- Upright on a pallet that carries one side of two loose pressed brackets, one behind the other.
- Datum: the pallet's top, the pallet's middle along the track, and the upright's outer face.
- Each bracket hangs by an ear 28 wide and 2 thick, at 124 high, centred at −34 and +38. A robot lowers its gripper from above and lifts the bracket straight out.
- The ear reaches 7.5 past the bracket's 115 mm wide body.
- Pallet: M5 threads at −45 and +40, 20 in from the outer face, under the brackets.
- Sideways load at the seats: 220 N, the push that tips a loaded pallet off its track. Stay straight at twice that.
- Pallets are lifted by hand, so weight counts.
- 1,080 a year.

Two seats at one height and two screws at the bottom suit a bent plate: an upright with a 30 mm foot turned in under the brackets. It is laser cut, bent once on the brake and zinc plated.

The seats are 30 mm wide for 28 mm ears, 1 to each side. Horns beside them rise to between 144 and 157 mm and lean apart, so a bracket finds its seat when it is set down by hand.

Two windows, 40 x 88 mm, take about 0.2 kg out of each nest. They leave 53 mm of width. There the push gives 220 x 96 / (53 x 4² / 6) = 150 MPa in 4 mm plate, and 300 at twice the load. S355 holds that; S235 wouldn't, and neither would 3 mm of S355, at about 530.

The foot has two 5.5 mm holes for the M5 screws, which leave 0.25 mm to each side for setting the nests on a gauge.

CAD program (CadQuery, mm):

```python
"""Near nest."""

import math

import cadquery as cq

CLEAR = {4: 4.5, 5: 5.5, 6: 6.6, 8: 9, 10: 11, 12: 13, 16: 17}
NEST_T = 4
NEST_FOOT = 30
NEST_SCREW_X, NEST_SCREW_Y = (-45, 40), 20
SEAT_H = 124
NEAR_NEST = [(-64, 0), (69, 0), (69, 100), (64, 106), (62, 145), (56, 145), (53, SEAT_H), (23, SEAT_H), (21, 144), (-17, 144),
             (-19, SEAT_H), (-49, SEAT_H), (-54, 132), (-55, 157), (-62, 157), (-64, 132)]
NEAR_WINDOWS = [(-30, 64, 40, 88), (33, 64, 42, 88)]  # centre, width, height; both are cut to the first one's 40 x 88, and the 42 isn't used
outline = NEAR_NEST
windows = NEAR_WINDOWS
side = 1

left, right, knee = outline[0][0], outline[1][0], 2 * NEST_T
upright = (
    cq.Workplane("XZ")
    .polyline([(left, knee), (right, knee), *outline[2:]])
    .close()
    .extrude(-side * NEST_T)
)
openings = (
    cq.Workplane("XZ")
    .pushPoints([w[:2] for w in windows])
    .rect(*windows[0][2:])
    .extrude(-side * NEST_T)
    .edges("|Y")
    .fillet(8)
)

outer_mid = knee - knee * math.sqrt(0.5)
inner_mid = knee - NEST_T * math.sqrt(0.5)
foot = (
    cq.Workplane("YZ", origin=(left, 0, 0))
    .moveTo(0, knee)
    .threePointArc((side * outer_mid, outer_mid), (side * knee, 0))
    .lineTo(side * NEST_FOOT, 0)
    .lineTo(side * NEST_FOOT, NEST_T)
    .lineTo(side * knee, NEST_T)
    .threePointArc((side * inner_mid, inner_mid), (side * NEST_T, knee))
    .close()
    .extrude(right - left)
)

result = (
    upright.cut(openings)
    .union(foot)
    .copyWorkplane(cq.Workplane("XY", origin=(0, 0, NEST_T)))
    .pushPoints([(x, side * NEST_SCREW_Y) for x in NEST_SCREW_X])
    .hole(CLEAR[5], NEST_T)
)
```
